The fixed half of a drone's lid catch sits on a flat of the body, outdoors, and is worked at every battery change. From the flat's centre, x across, y up toward the lid and z outward, it has four M3 screws at (±14, ±7.5), and a thumb pin crosses at y = 0, z = 8.5, with an M4 × 0.7 tip 3.2 mm long, a 3.1 mm neck of 13 mm, a 10 mm head and an O-ring 7.5 mm across under it. The lid's tongue, 6 mm wide with a round eye of 10 mm and a 6 mm hole in it, comes down from +y and must be lined up with the pin, which locks it against 27 N and stays captive when the lid is open; 150 a year.

27 N is little, but the threads are used at every battery change, so I mill the clevis from 7075 and leave them free of anodising.

Two lugs, 5 mm thick, stand 8 mm apart. The near lug and the gap make 13 mm, the length of the pin's neck. Both are tapped in one pass, so they are in line. The tip locks in the far lug, and screwed back into the near one it keeps the pin captive.

The gap gives the tongue 1 mm on each side. It is open toward the lid and shut below by a seat, 5 mm from the pin's axis. When the eye's round edge is pressed on this in the middle of the gap, its hole lines up with the pin to within 0.12 mm: the seat's 1.6 mm corners reach 0.6 mm under the tongue on each side and stop its square edges that much early. The 6 mm hole has 1 mm to spare all round the 4 mm tip, so the pin still enters, even with the tongue 0.8 mm off the middle, where a corner stops it 0.83 mm early. Hard against a lug it would stop 1.6 mm early, and must first be pushed toward the middle.

The lugs taper to a rounded top that still leaves about 3 mm round the thread and a full face for the O-ring. They spread into a base of 40 × 26 mm, 2 mm thick, through 5.5 mm blends. The pin's head clears this base by 1.5 mm.

The model, in CadQuery:

```python
"""Catch clevis. Pressed on the seat between the lugs, the eye is in line with the pin. Both lugs are tapped: the pin's tip is screwed into the far one
to lock the lid, and back into the near one, where it stays while the lid is open."""

import cadquery as cq

M3_CLEAR = 3.4
CATCH_W, CATCH_L, CATCH_T, CATCH_CORNER = 40, 26, 2, 4
CATCH_HOLES = (28, 15)
EYE_D = 10
EYE_H = 8.5
LUG_T, LUG_GAP, CATCH_BLEND = 5, 8, 5.5
PIN_D = 4

CATCH_FOOT = CATCH_L / 2 - 3.5  # where the flank of tongue or lug would meet the plate
SEAT_CORNER = 1.6


def lug_section():
    """A plate of the catch, seen from its side, with the corners of what stands on it."""
    half = CATCH_L / 2
    points = [
        (-half, 0),
        (half, 0),
        (half, CATCH_T),
        (CATCH_FOOT, CATCH_T),
        (0, EYE_H + EYE_D + 1),
        (-CATCH_FOOT, CATCH_T),
        (-half, CATCH_T),
        (-half, 0),
    ]
    feet = cq.selectors.BoxSelector((-CATCH_FOOT - 1, CATCH_T - 1, -1), (CATCH_FOOT + 1, CATCH_T + 1, 1))
    return (
        cq.Sketch()
        .polygon(points)
        .vertices(">Y")
        .fillet(EYE_D / 2 + 0.5)
        .reset()
        .vertices(feet)
        .fillet(CATCH_BLEND)
        .reset()
    )


def catch_plate(side, width):
    plate = (
        cq.Workplane("XY")
        .box(CATCH_W, CATCH_L, CATCH_T, centered=(True, True, False))
        .edges("|Z")
        .fillet(CATCH_CORNER)
        .faces(">Z")
        .workplane(origin=(0, 0, CATCH_T))
        .rect(*CATCH_HOLES, forConstruction=True)
        .vertices()
        .hole(M3_CLEAR)
    )
    return plate.union(cq.Workplane("YZ").placeSketch(side).extrude(width / 2, both=True))


def clevis_gap():
    """Seen from above: open toward the lid, and shut by the seat."""
    return (
        cq.Workplane("XY", origin=(0, -EYE_D / 2, CATCH_T))
        .box(LUG_GAP, CATCH_L + EYE_D / 2, EYE_H + EYE_D, centered=(True, False, False))
        .edges("|Z")
        .fillet(SEAT_CORNER)
    )


pin_hole = cq.Workplane("YZ", origin=(0, 0, EYE_H)).circle(PIN_D / 2).extrude(CATCH_W / 2, both=True)

result = catch_plate(lug_section(), LUG_GAP + 2 * LUG_T).cut(clevis_gap()).cut(pin_hole)
```
